The 6.35 mm aluminium top of a robot cart's cabinet needs a hold at its front edge, where it meets the upright steel face of a pedestal. That face offers two captive M4 nuts, 35 mm to either side of the middle and 22 mm below the top's underside, while the top has countersunk M4 holes 24 mm behind the face and 23 mm to either side; its screws are driven from above with the cabinet's doors shut, and no hand reaches underneath until the top is fast and the doors can open. Someone leaning on the edge may put 300 N on it, and the yearly need is 200.

Screws driven blind from above need a thread that stays put, so the level leg must be thick enough to tap. A steel angle of 38.1 × 4.76 mm gives M4 nearly seven threads; thin bent sheet would need two extra nuts.

The angle comes with its corner already formed. The shop saws off 100 mm, drills two holes and taps two.

Strength follows easily. With 300 N at the screws, 19 mm from the upright leg, the bending stress is 300 × 19 / (100 × 4.76² / 6) = 15 MPa.

The upright leg has 4.5 mm clearance holes, so the bracket can shift a little until the top's screws find their threads. It goes on first, while the cabinet is still open, with its own two screws only snug, and the top follows. Then a door is opened, and a hex key tightens those two. Powder coating protects the steel against wet cleaning.

CAD program (build123d, mm):

```python
"""Front bracket, drawn upside down: z points down from the top's underside, x runs back from the pedestal's face, and y = 0 is the middle."""

import math
from collections import namedtuple
from build123d import *

TOP_Z = 950
ANGLE, ANGLE_T = 38.1, 4.76
PITCH = {3: 0.5, 4: 0.7, 5: 0.8, 6: 1, 8: 1.25, 12: 1.75, 16: 1.5}
CLEARANCE = {3: 3.4, 4: 4.5, 5: 5.5, 6: 6.6, 8: 9}
SUNK = 0.2  # countersunk heads lie this far under the face
X = Vector(1, 0, 0)
SIDES = (-1, 1)


def sin(a):
    return math.sin(math.radians(a))


def tan(a):
    return math.tan(math.radians(a))


def facing(origin, z_dir, x_dir=None):
    """A place whose z axis points along z_dir."""
    return Location(Plane(origin=origin, x_dir=x_dir, z_dir=z_dir))


FLIP = Rot(180, 0, 0)


def segments(points, closed=True):
    """Lines and arcs (start, end, centre) through corners (x, y) or (x, y, size): a positive size rounds the corner, a negative one chamfers it."""
    flat, ends = [Vector(*p[:2]) for p in points], []
    for k, (here, point) in enumerate(zip(flat, points)):
        size = point[2] if len(point) > 2 else 0
        if not size:
            ends.append((here, here, None))
            continue
        back, on = (flat[k - 1] - here).normalized(), (flat[(k + 1) % len(flat)] - here).normalized()
        half = back.get_angle(on) / 2
        cut = size / tan(half) if size > 0 else -size
        ends.append((here + back * cut, here + on * cut, here + (back + on).normalized() * (size / sin(half)) if size > 0 else None))
    run = [s for corner, following in zip(ends, ends[1:] + ends[:1]) for s in (corner, (corner[1], following[0], None))]
    return [s for s in (run if closed else run[:-1]) if (s[1] - s[0]).length > 1e-6]


def outline(points, plane=Plane.XY):
    """The sketch inside those corners."""
    with BuildSketch(plane) as sketch:
        with BuildLine():
            for a, b, centre in segments(points):
                if centre is None:
                    Line(a, b)
                else:
                    ThreePointArc(a, centre + ((a + b) / 2 - centre).normalized() * (a - centre).length, b)
        make_face()
    return sketch.sketch


def section(points):
    """Half a round piece, (radius, z), to revolve about z."""
    return outline(points, Plane.XZ)


Bore = namedtuple("Bore", "place d depth kind tap thread sink", defaults=("through", 0, 0, 0))


def clearance(places, m, depth, countersunk=False):
    return [Bore(p, CLEARANCE[m], depth, sink=2.24 * m + 2 * SUNK if countersunk else 0) for p in places]


def tapped(places, m, length, blind=False):
    return [Bore(p, round(m - PITCH[m] + 0.01, 1), length + 3 * PITCH[m] * blind, "blind" if blind else "through", m, length) for p in places]


def drill(bores):
    """Cuts the holes from the part that is being built."""
    for size in dict.fromkeys(b[1:] for b in bores):
        d, depth, kind, tap, thread, sink = size
        mouth = (tap or d) / 2
        shape = [(0, 1.5), (sink / 2 + 1.5, 1.5), (mouth, mouth - sink / 2)] if sink else [(0, 1), (mouth, 1)]
        if "blind" in kind:
            shape += [(mouth, -thread), (d / 2, -thread)] * bool(tap) + [(d / 2, -depth), (0, -depth - d / 2 / tan(59))]
        else:
            end = -depth - (kind != "flat") / 2
            shape += [(mouth, end), (0, end)]
        cutter = Solid.revolve(section(shape).face(), 360, Axis.Z)
        with Locations(*[b.place for b in bores if b[1:] == size]):
            add(cutter, mode=Mode.SUBTRACT)


REAR_SCREW_Z = (410, 660, TOP_Z - 22)
FRONT_BRACKET_HALF = 50
FRONT_BRACKET_SCREW_Y = 35


def bracket_screws(y):
    """The screws in a bracket's upright leg, and in its level one."""
    return [facing((ANGLE_T, side * y, TOP_Z - REAR_SCREW_Z[-1]), X) for side in SIDES], [Pos(24, side * (y - 12), 0) * FLIP for side in SIDES]


def bracket_holes(y):
    upright, level = bracket_screws(y)
    return clearance(upright, 4, ANGLE_T) + tapped(level, 4, ANGLE_T)


half = FRONT_BRACKET_HALF
y = FRONT_BRACKET_SCREW_Y

with BuildPart() as part:
    extrude(outline([(0, 0), (ANGLE, 0), (ANGLE, ANGLE_T), (ANGLE_T, ANGLE_T), (ANGLE_T, ANGLE), (0, ANGLE)], Plane.XZ), half, both=True)
    drill(bracket_holes(y))

result = part.part
```
